Design the side wall of a damp-proofed electronics box on a small cave rover; it closes an opening 336 mm long and 112 mm high between rails and posts, whose slots are 5 mm wide and 6.3 mm deep all round, and it slides down the posts before the lid goes on. A self-adhesive foam strip, 3 mm thick and best squeezed by a third, shares the slot with it, and round screw heads of 9.5 mm lie in the posts' slots, centred 10 mm below the opening. Two sensor leads, whose plugs need a 6.5 mm hole, pass at 157 mm to one side and 149 mm to the other side of the opening's middle, 4 mm below it; the same part must fit left and right, two a year.

The wall carries no load worth counting, so a flat sheet held in the slots is enough and needs no screws. I laser-cut it from 3 mm ABS, which does not mind damp. In a 5 mm slot that leaves 2 mm, just what the foam wants.

The sheet measures 347 x 123 mm. It reaches 5.5 mm into each slot, which leaves 0.8 mm of play to the slot's floor on every side.

A full corner would reach 5.5 mm below the opening and touch the screw heads, which come up to 5.25 mm below it. A 5.8 mm square notch at each corner keeps the sheet clear.

The lead holes are 6.5 mm, for the plugs. The leads are only 1.3 mm thick, which leaves 2.6 mm open all round for water to come in, so I have each hole filled with neutral-cure silicone sealant once its lead is through. The sheet has no front or back, so it is shifted across to the other side without being turned. Nothing else passes the wall or is screwed to it, so it has no other holes, which would only let water into the box.

CAD program (build123d, mm):

```python
"""Side panel."""

from build123d import *

RAIL = 20  # slotted profile 20 x 20, slot 5
HALF_L = 188
FRAME_H = 152
FRAME_Z = 72  # underside of the rails
MID_Z = FRAME_Z + FRAME_H / 2
LONG_RAIL = 2 * (HALF_L - RAIL)
WALL_H = FRAME_H - 2 * RAIL
PANEL, PANEL_LAP, PANEL_NOTCH = 3, 5.5, 5.8  # thickness, depth in the slots, notch at each corner
LEAD_HOLE, LEAD_Z = 6.5, 144  # a four-way JST SH plug passes; sealant then fills the hole round the lead
SIDE_LEADS_Y = (-157, 149)


def grid(pitch, centre=(0, 0)):
    return [(centre[0] + i * pitch[0] / 2, centre[1] + j * pitch[1] / 2) for i in (-1, 1) for j in (-1, 1)]


def panel_outline(width, height, inset=0):
    """A panel for this opening between the rails, with its corners notched for the posts and the frame screws."""
    size = width + 2 * (PANEL_LAP - inset), height + 2 * (PANEL_LAP - inset)
    with BuildSketch() as outline:
        Rectangle(*size)
        with Locations(*grid(size)):
            Rectangle(2 * PANEL_NOTCH, 2 * PANEL_NOTCH, mode=Mode.SUBTRACT)
    return outline.sketch


outline = panel_outline(LONG_RAIL, WALL_H)
rounds = [(LEAD_HOLE, [(y, LEAD_Z - MID_Z) for y in SIDE_LEADS_Y])]
windows = ()

with BuildPart() as sheet:
    with BuildSketch():
        add(outline)
        for d, centres in rounds:
            with Locations(*centres):
                Circle(d / 2, mode=Mode.SUBTRACT)
        for size, centre in windows:
            with Locations(centre):
                Rectangle(*size, mode=Mode.SUBTRACT)
    extrude(amount=PANEL)

result = sheet.part
```
